Toy darts need a soft front end, and it must not come off in a child's hands or mouth.

The dart's body is a stiff plastic tube, 13.4 mm outside and 60 mm long. Its front is closed by a wall of 1.5 mm with a round hole of 6.0 mm in the middle; the hole's outer edge is bevelled to 6.8 mm. Behind the wall the tube is about 10 mm wide inside and free. Take the front of that wall as zero.

The tip must not be wider than the body, because the dart slides through a barrel. Darts weigh about 4 g complete and may hit with up to 0.08 J. They get stepped on and fired at walls many times. The owner puts the tips on without tools or glue. Quantity: 150,000 a year.

The tip has to be soft to hit with and stubborn to pull off, so I mould it in TPE with a barbed head that snaps through the dart's wall.

The head starts at 4.8 mm, rounded to find the hole, and swells to 7.6 mm. Once through the 6.0 mm hole it spreads and hooks 0.8 mm behind the wall all round. The neck is 6.0 mm thick and 1.5 mm long, the same as the wall, so the tip sits without rattling.

In front, the tip is a cup 8.2 mm long. Its lip is 12.8 mm across, inside the body's 13.4 mm, and the hollow of about 7.5 mm lets the wall give when it strikes. The floor behind the hollow is 2 mm thick.

The neck is an undercut, which two jaws form in the mould. A pull test has to confirm the hold.

The part in build123d (millimetres):

```python
"""Dart tip."""

from build123d import *

WALL = 1.5
TIP_LENGTH = 8.2
TIP_NECK, TIP_BARB = 6, 0.8  # the tip's barbed head is pushed through the dart's nose and spreads behind it


def outline(*corners):
    """A polygon; a third number in a corner is its radius."""
    with BuildSketch() as sketch:
        with BuildLine():
            Polyline(*[c[:2] for c in corners], close=True)
        make_face()
        for c in corners:
            if len(c) > 2 and c[2]:
                fillet(sketch.vertices().sort_by_distance((c[0], c[1], 0))[0], c[2])
    return sketch.sketch


def turned(*corners, mode=Mode.ADD):
    """A profile of (radius, z) corners, revolved about z."""
    revolve(Plane.XZ * outline(*corners), Axis.Z, mode=mode)


neck = TIP_NECK / 2
with BuildPart() as tip:
    turned((0, -5.5), (neck - 0.6, -5.5, 0.5), (neck + TIP_BARB, -WALL - 1), (neck + TIP_BARB, -WALL), (neck, -WALL), (neck, 0), (5.85, 0), (5.95, TIP_LENGTH - 2, 2), (6.4, TIP_LENGTH - 1),
           (6.4, TIP_LENGTH, 0.4), (3.9, TIP_LENGTH, 0.3), (3.7, 2), (0, 2))

result = tip.part
```
